A loaded forearm hangs from an upright elbow spindle, and this part joins the two. Measured from the spindle's axis, its 56 mm neck passes through, and its 96 mm collar lies underneath with eight M8 screws pointing up on a 72 mm circle, 11 mm of each reaching past the collar. The forearm's own flange, 150 × 140 mm, surrounds the collar and brings four M10 screws from below at ±58 and ±53 mm. The fixed elbow housing is 25 mm above the collar's top face, and a stop lug 8 mm thick, from 43 to 70 mm out, has to stand in that gap too. The joint carries 1.3 kN m of bending and stop blows of 3.3 kN on the lug. Forty are made each year.

Both sets of screws come from below and the housing leaves no room for nuts, so the part is a plate with tapped holes. I laser-cut it from S235, which lets the stop lug be welded on. The spindle's 56 mm seat is bored after that weld, and the threads are drilled in a jig.

The plate is 15 mm thick. With the 8 mm lug on top that leaves 2 mm under the housing, and it gives the M10 screws 1.5 diameters of thread. The most heavily loaded M8 screws see about 4 × 1,300 / (8 × 0.072) = 9 kN.

The outline follows the forearm's flange, 150 × 140 mm, with 17 mm from each M10 screw to both edges. The thinnest metal is 4 mm, between the neck's hole and the M8 threads.

CAD program (FreeCAD, mm):

```python
"""Spindle flange."""

import math

import FreeCAD as App
import Part
from FreeCAD import Vector

NECK_D = 56
ARM_FLANGE_L, ARM_FLANGE_W, ARM_FLANGE_T = 150, 140, 15
ARM_COLLAR_PCD = 72
ARM_BOLTS = [(x, y) for x in (-58, 58) for y in (-53, 53)]


def polar(r, angle):
    return r * math.cos(math.radians(angle)), r * math.sin(math.radians(angle))


def circle_of(pcd, count, start=0.0):
    return [polar(pcd / 2, start + 360 * k / count) for k in range(count)]


def drill(shape, d, depth, points):
    holes = [Part.makeCylinder(d / 2, depth, Vector(x, y, 0)) for x, y in points]
    return shape.cut(holes)


ARM_COLLAR_SCREWS = circle_of(ARM_COLLAR_PCD, 8, 22.5)


def arm_flange(bore, bolt):
    plate = Part.makeBox(
        ARM_FLANGE_L, ARM_FLANGE_W, ARM_FLANGE_T,
        Vector(-ARM_FLANGE_L / 2, -ARM_FLANGE_W / 2, 0),
    )
    corners = [
        e for e in plate.Edges
        if abs(e.Vertexes[0].Z - e.Vertexes[1].Z) > ARM_FLANGE_T / 2
    ]
    plate = plate.makeFillet(4, corners)
    plate = plate.cut(Part.makeCylinder(bore / 2, ARM_FLANGE_T))
    return drill(plate, bolt, ARM_FLANGE_T, ARM_BOLTS)


flange = arm_flange(NECK_D, 10)
flange = drill(flange, 8, ARM_FLANGE_T, ARM_COLLAR_SCREWS)

result = flange
Part.show(result)
```
